A servo drives the screw of a linear axis through a toothed belt; this is the pulley on the screw. Datum: the step at the root of the shaft's 10 mm stub, x outward.
- Belt: T5, 16 wide, centred at x = 12. 26 teeth, for 1:1. The motor's pulley has the flanges.
- Stub 20.3 long, with a key 3 x 3 x 18 standing 1.2 proud. A shim ring 10 x 16 x 1 lies on the step.
- Behind the step: a 12 mm threaded journal, a 21 mm lock nut ending at x = -2.9, and the fixed housing face at x = -3.5.
- An end washer with a spigot 13.9 x 1 and an M4 screw clamps the pulley against the shim.
- Torque 1.3 N m in use, 3.8 N m peak, to 3,000 rpm, dry and dusty.
- 300 a year.

Starting from toothed aluminium bar leaves only turning and broaching, which suits 300 a year and keeps the rotating mass low. The bore is turned in a collet that grips the teeth, so they run true to it.

The toothed part is 20 wide, 2 mm more than the belt on each side, since no flange holds the belt here. Behind it a plain 34 mm hub, 4.5 long, reaches back over the step. A recess 23 x 3.5 in the hub takes in the journal's end and the shim, on which its floor bears.

The 10 H7 bore has a keyway 1.4 deep over a key 1.2 proud. At 3.8 N m the key pushes with 760 N on 15 × 1.2 mm: 42 MPa, fair for 6061. A 14 mm seat, 1.2 deep, centres the washer. Its floor lies 0.5 beyond the stub's end, so the screw clamps the pulley and not the shaft.

The model, in build123d:

```python
"""Pulley, along z, which points outward. The hub's back face lies on z = 0, which is x = -2.5 in the brief.

STEP_X and PULLEY_X are counted the other way, inward from a plane 5.5 behind the step.
"""

import math
from build123d import *

EDGE_BREAK = 0.3
STUB_D = 10
STEP_X = -5.5  # the journal's end: over two full turns of its thread stand through the lock nut
PULLEY_X, PULLEY_TEETH, PULLEY_D, PULLEY_W = -3, 26, 40.5, 20
HUB_D, HUB_L = 34, 4.5
PULLEY_L = HUB_L + PULLEY_W
GAP_DEPTH, GAP_TOP, GAP_MIDDLE, GAP_BOTTOM = 1.9, 3.3, 2.4, 1.9
SHIM_T = 1
HUB_RECESS_D, HUB_RECESS_L = 23, PULLEY_X - STEP_X + SHIM_T  # keeps the hub clear of the lock nut
SPIGOT_D = 14
SPIGOT_SEAT_L = 1.2
KEY_W = 3
KEY_HUB_DEPTH = 1.4
DOWN = (0, 0, -1)
ABOVE = (Align.CENTER, Align.CENTER, Align.MIN)
BELOW = (Align.CENTER, Align.CENTER, Align.MAX)


def at(point, facing):
    """A place whose z axis points along facing."""
    return Plane(point, z_dir=facing).location


def bore(d, depth, lead_in=0):
    """A flat-bottomed hole down from each current location."""
    Cylinder(d / 2, depth, align=BELOW, mode=Mode.SUBTRACT)
    if lead_in:
        Cone(d / 2, d / 2 + lead_in, lead_in, align=BELOW, mode=Mode.SUBTRACT)


def rims(builder, d, z=None):
    """The round edges of diameter d: all, or those at height z."""
    circles = builder.edges().filter_by(GeomType.CIRCLE)
    return [e for e in circles if abs(2 * e.radius - d) < 1e-4 and (z is None or abs(e.arc_center.Z - z) < 1e-4)]


def pulley_section():
    """The section of the toothed bar."""
    tip = math.sqrt(PULLEY_D**2 - GAP_TOP**2) / 2
    root = PULLEY_D / 2 - GAP_DEPTH
    with BuildSketch() as gap:
        with BuildLine():
            ThreePointArc((root, GAP_BOTTOM / 2), ((root + tip) / 2, GAP_MIDDLE / 2), (tip, GAP_TOP / 2))
            Polyline((tip, GAP_TOP / 2), (tip + 1, GAP_TOP / 2), (tip + 1, 0))
            Line((root, 0), (root, GAP_BOTTOM / 2))
            mirror(about=Plane.XZ)
        make_face()
    with BuildSketch() as section:
        Circle(PULLEY_D / 2)
        with PolarLocations(0, PULLEY_TEETH, start_angle=180 / PULLEY_TEETH):
            add(gap.sketch, mode=Mode.SUBTRACT)
    return section.sketch


with BuildPart() as pulley:
    Cylinder(HUB_D / 2, HUB_L, align=ABOVE)
    chamfer(rims(pulley, HUB_D, 0), EDGE_BREAK)
    with BuildSketch(Plane.XY.offset(HUB_L)):
        add(pulley_section())
    extrude(amount=PULLEY_W)
    with Locations(at((0, 0, 0), DOWN)):
        bore(HUB_RECESS_D, HUB_RECESS_L, EDGE_BREAK)
    with Locations(at((0, 0, HUB_RECESS_L), DOWN)):
        bore(STUB_D, PULLEY_L, EDGE_BREAK)  # H7
    with Locations((0, 0, PULLEY_L)):
        bore(SPIGOT_D, SPIGOT_SEAT_L, EDGE_BREAK)
    Box(STUB_D / 2 + KEY_HUB_DEPTH, KEY_W, PULLEY_L, align=(Align.MIN, Align.CENTER, Align.MIN), mode=Mode.SUBTRACT)

result = pulley.part
```
